Under a drone's flat payload plate, a pair of rails guides and carries a sliding shoe that is 58 mm wide at its top, 60 mm long and 12 mm high, with flanks that close downward at 60°. From the shoe's centre and the plate's underside, M4 screws come down through the plate at 35 mm out and ±22 mm along, and an M6 sprung plunger with 11 mm of thread has to reach a hole in the shoe's flank at mid-length, 5 mm down. Payloads weigh up to 6 kg and land at 3 g, crews change them with gloves on in dirt and rain, and 200 rails are needed a year.

Gloves and dirt call for some play, so the rail's flank follows the shoe's 60° with 0.2 mm to spare on each side. The shoe then drops 0.2 × tan 60° = 0.35 mm, which is a slight rattle but no jam. That holds only if the rails are set to a shoe: the plate's 4.5 mm holes let each rail sit up to 0.25 mm too far in, which uses up the play and jams the shoe. So before the screws are tightened, a 0.35 mm shim goes between shoe and plate, and both rails are pushed in against the shoe's flanks.

The rail is 60 mm long, like the shoe, and 10 mm high, so the payload's body hangs 2 mm clear below it. The flank stops 1 mm short of the bottom in a blunt lip, because a sharp edge would dent and cut gloves.

Its outer side lies 40 mm from the centre. That leaves 3 mm outside the M4 threads, and about 13.7 mm of metal for the plunger's 11 mm thread. Both rails have the plunger hole, so one part serves either side.

At 3 g each rail carries 88 N, which the slope turns into 153 N outward on two M4 screws. 6061-T6 is ample. It is milled, and anodised against wear.

The part in build123d (millimetres):

```python
"""Dovetail rail."""

import math
from build123d import *

SHOE_W = 58
SHOE_L = 60
SHOE_PLAY = 0.2
DOVETAIL = 60
DOVETAIL_H = 10
DOVETAIL_X = 40
DOVETAIL_SCREWS = [(35, y) for y in (-22, 22)]
ON_FLOOR = (Align.CENTER, Align.CENTER, Align.MIN)
DOWN = (0, 0, -1)


def boss(at, along, d, length, mode=Mode.ADD):
    with Locations(Plane(at, z_dir=along)):
        Cylinder(d / 2, length, align=ON_FLOOR, mode=mode)


def bore(at, along, d, depth):
    boss(at, along, d, depth, Mode.SUBTRACT)


def dovetail_flank(drop):
    """Half the shoe's width, so far under its top."""
    return SHOE_W / 2 - drop / math.tan(math.radians(DOVETAIL))


def rail_end():
    lip = dovetail_flank(DOVETAIL_H - 1) + SHOE_PLAY
    with BuildSketch() as end:
        Polygon((dovetail_flank(0) + SHOE_PLAY, 0), (lip, 1 - DOVETAIL_H), (lip, -DOVETAIL_H), (DOVETAIL_X, -DOVETAIL_H), (DOVETAIL_X, 0), align=None)
    return end.sketch


with BuildPart() as rail:
    extrude(Plane.XZ * rail_end(), SHOE_L / 2, both=True)
    for x, y in DOVETAIL_SCREWS:
        bore((x, y, 0), DOWN, 4, DOVETAIL_H)
    bore((DOVETAIL_X, 0, -DOVETAIL_H / 2), (-1, 0, 0), 6, DOVETAIL_X)

result = rail.part
```
